Long boards leaving or entering a thickness planer rest on this roller, whose axis lies 16 mm below the table top and whose surface must be level with that top. It turns on two plain bushes, each with a spigot 28.6 mm in diameter and 15 mm long that is pressed into the roller's end, and a flange 9.5 mm thick that stays outside; roller and flanges together run between two side bars 532 mm apart, with 1 mm of end play in all. The load is at worst a 50 kg board on a narrow strip at mid-length, in a damp, dusty shop where rust would mark the wood, and the yearly need is 1,200.

An axis 16 mm below the table top asks for a 32 mm diameter. The gap between the bars, less two flanges and the end play, leaves a length of 512 mm.

A solid bar would weigh 3.2 kg. A steel tube with a 28 mm bore weighs 0.76 kg, so a light board starts it turning more easily. With 500 N in the middle the bending moment is 500 × 512 / 4 = 64 N·m. On a section modulus of 1,331 mm³ that gives 48 MPa, and the tube sags about 0.3 mm.

I cut it from mild steel tube and turn the ends. Each is bored to 28.5 mm, which cleans up the tube's inner wall and leaves 0.1 mm of squeeze on the bush. The seat is 16 mm deep, so the 15 mm spigot doesn't touch bottom before its flange seats. The outer edges are chamfered, and chrome plating keeps rust off the boards.

CAD program (CadQuery, mm):

```python
"""Extension roller."""

import cadquery as cq

ROLLER_D = 32
EXTENSION_X = 256
TUBE_BORE = 28
PLUG_D = 28.5

result = (
    cq.Workplane("XY")
    .cylinder(2 * EXTENSION_X, ROLLER_D / 2)
    .edges("%CIRCLE")
    .chamfer(0.5)
    .faces(">Z")
    .workplane()
    .cboreHole(TUBE_BORE, PLUG_D, 16)
    .faces("<Z")
    .workplane()
    .hole(PLUG_D, 16)
)
```
